Design the removable lid of the cable duct along the top of a granite frame. A 3 mm fibre lies inside and must not bend tighter than a 15 radius.

The datum is the frame's upper rear corner, taken as sharp although it has a 4 mm chamfer, with x running forward. An aluminium base is fixed from x = 40 to 905. It is 17 wide, with a hook on each side that reaches 18.8 overall at 4.2 to 4.6 above the stone. At the front, a metal hood has its face at x = 955 and a tenon, 17 wide and 15 high, reaching back to x = 950. At the rear the fibre turns down the frame's back, where a second duct of the same section starts; the two must close the corner between them.

The range is 10 to 50 °C, and stone hardly grows. The lid comes off by hand when a fibre is changed. Sixty frames a year need about 78 m of lid section in all.

A long lid that snaps on by hand should be a springy plastic profile, so I extrude it in PVC. One die serves both ducts.

The section is 22 x 22 with 1.5 walls, open below. Barbs inside leave 17.4 and catch 0.7 behind each hook. The side walls flex over about 17 mm as they pass, a strain of 3 x 1.5 x 0.7 / (2 x 17²) = 0.55 %, which PVC stands many times. The lid peels off from one end.

Length follows from heat. The foot is 952.5 long, and at 50 °C it grows by 952.5 x 70e-6 x 30 = 2.0. The 2.5 left before the hood's face takes that, while the tenon keeps the gap covered.

At the rear the end is sawn at 45°, so the top reaches 22 out past the frame's corner. The second lid has the same mitre, and together they leave the fibre a full duct's depth for its bend. By themselves they don't quite close the corner, though: the stone's chamfer leaves a three-cornered hole, 4 x 4, under the mitre on each side. The lid's section ends at the stone's top and can't reach into it. So a three-cornered cheek of 1.5 PVC sheet, with legs of 14, is glued outside each wall and covers the hole. It reaches 8 up the wall, to give the glue room, and 2 past the corner over the second lid's wall, and its sloping edge lies along the chamfer. The cheeks are glued on with the lid in place, so that they fit the stone, and make the lid 25 wide there. One strip right across would run under the fibre and catch it when the lid comes off.

The model, in CadQuery:

```python
"""Top duct lid, with two cheeks that close the corner over the stone's chamfer."""

import cadquery as cq

DUCT, DUCT_WALL = 22, 1.5
HOOD_X = 955
LID_ROOM = 2.5  # the lid grows into this when warm, over the hood's tenon
TOP_LID_L = HOOD_X - LID_ROOM
FRAME_CHAMFER = 4
CHEEK_TOP, CHEEK_LAP = 8, 2  # up the lid's wall, and over the second lid's


def mirrored(half):
    """A whole section from its right half, which runs from the middle back to the middle."""
    return half + [(-y, z) for y, z in reversed(half) if y]


def lid_section(height):
    """Its barbs snap 0.7 behind the base's hooks, and it peels off from one end."""
    side, inner = DUCT / 2, DUCT / 2 - DUCT_WALL
    return mirrored([(0, height - DUCT_WALL), (inner, height - DUCT_WALL), (inner, 4.2), (inner - 0.8, 3.65), (inner - 0.8, 2.4), (inner, 0), (side, 0), (side, height - 0.6), (side - 0.6, height), (0, height)])


length = TOP_LID_L
height = DUCT

lid = cq.Workplane("YZ", origin=(-DUCT, 0, 0)).polyline(lid_section(height)).close().extrude(length + DUCT)

mitre = (
    cq.Workplane("XZ")
    .polyline([(DUCT, -DUCT), (-2 * DUCT, 2 * DUCT), (-2 * DUCT, -DUCT)])
    .close()
    .extrude(DUCT, both=True)
)
lid = lid.cut(mitre)

for side in (-1, 1):  # cheeks, glued on outside; their sloping edge lies along the chamfer
    cheek = (
        cq.Workplane("XZ", origin=(0, side * DUCT / 2, 0))
        .polyline([(-CHEEK_LAP, -CHEEK_LAP - FRAME_CHAMFER), (CHEEK_TOP + FRAME_CHAMFER, CHEEK_TOP), (-CHEEK_LAP, CHEEK_TOP)])
        .close()
        .extrude(-side * DUCT_WALL)
    )
    lid = lid.union(cheek)

result = lid
```
